- A robot's side plate, 3 mm aluminium and 127 mm high, holds the outer ends of two wheel axles 719 mm apart. Alone it is too limp sideways. Two of these parts, 67 mm apart, stand on its outer face.
- Datum: middle of the plate's length, on its outer face; y along, x outward.
- The plate has slots 38.2 x 3.2 at y = 0, ±146 and ±292.
- At y = ±298 a 6 mm thick bracket spans the two parts. It has a tab 6 mm wide at each end, centred at x = 8.5. Jack screws push on it along y when the track is tensioned, with about 350 N shared by the pair.
- Nothing may stand out more than 25 mm from the plate.
- Knocks from door frames; rain.
- 160 a year.

Stiffness comes from depth here. A 3 mm strip standing 19 mm high has 3 x 19³ / 12 = 1,715 mm⁴ about its own middle, six times the 286 mm⁴ of the whole flat plate. So a plain flat strip will do, without a fold.

I laser-cut it from 3 mm 5052-H32, 628 mm long. Five tabs, 38 mm long and 3 mm deep, drop into the plate's slots. They place the strip without a jig and are welded there. The outermost tabs lie beside the bracket, so the jack screws' push goes straight into the plate.

The bracket's tab sits in a 6.2 mm square slot, with 5.4 mm of metal between it and the plate. Both ends are cut back to 11 mm height over the last 16 mm, so that less of a corner meets a door frame.

The part in CadQuery (millimetres):

```python
"""Stiffener."""

import cadquery as cq

SLOT_PLAY = 0.2  # of a tab in its slot
SHEET = 3
STIFFENER_L = 628
STIFFENER_W = 19
STIFFENER_TIP = (16, 11)
STIFFENER_TABS, STIFFENER_TAB = (-292, -146, 0, 146, 292), 38
BRACKET_Y, BRACKET_T, BRACKET_W, BRACKET_TAB = 298, 6, 17, 6

run, tip = STIFFENER_TIP

body = (
    cq.Workplane("XY", origin=(0, 0, -SHEET / 2))
    .polyline(
        [
            (0, -STIFFENER_L / 2),
            (tip, -STIFFENER_L / 2),
            (STIFFENER_W, -STIFFENER_L / 2 + run),
            (STIFFENER_W, STIFFENER_L / 2 - run),
            (tip, STIFFENER_L / 2),
            (0, STIFFENER_L / 2),
        ]
    )
    .close()
    .extrude(SHEET)
    .edges("|Z")
    .filter(lambda e: abs(e.Center().x - tip) < 0.01)
    .fillet(4)
    .edges("|Z")
    .filter(lambda e: abs(e.Center().x - STIFFENER_W) < 0.01)
    .fillet(10)
)

tabs = (
    cq.Workplane("XY")
    .pushPoints([(0, y) for y in STIFFENER_TABS])
    .box(2 * SHEET, STIFFENER_TAB, SHEET)
)

slots = (
    cq.Workplane("XY")
    .pushPoints([(BRACKET_W / 2, BRACKET_Y), (BRACKET_W / 2, -BRACKET_Y)])
    .box(BRACKET_TAB + SLOT_PLAY, BRACKET_T + SLOT_PLAY, 2 * SHEET)
)

result = body.union(tabs).cut(slots)
```
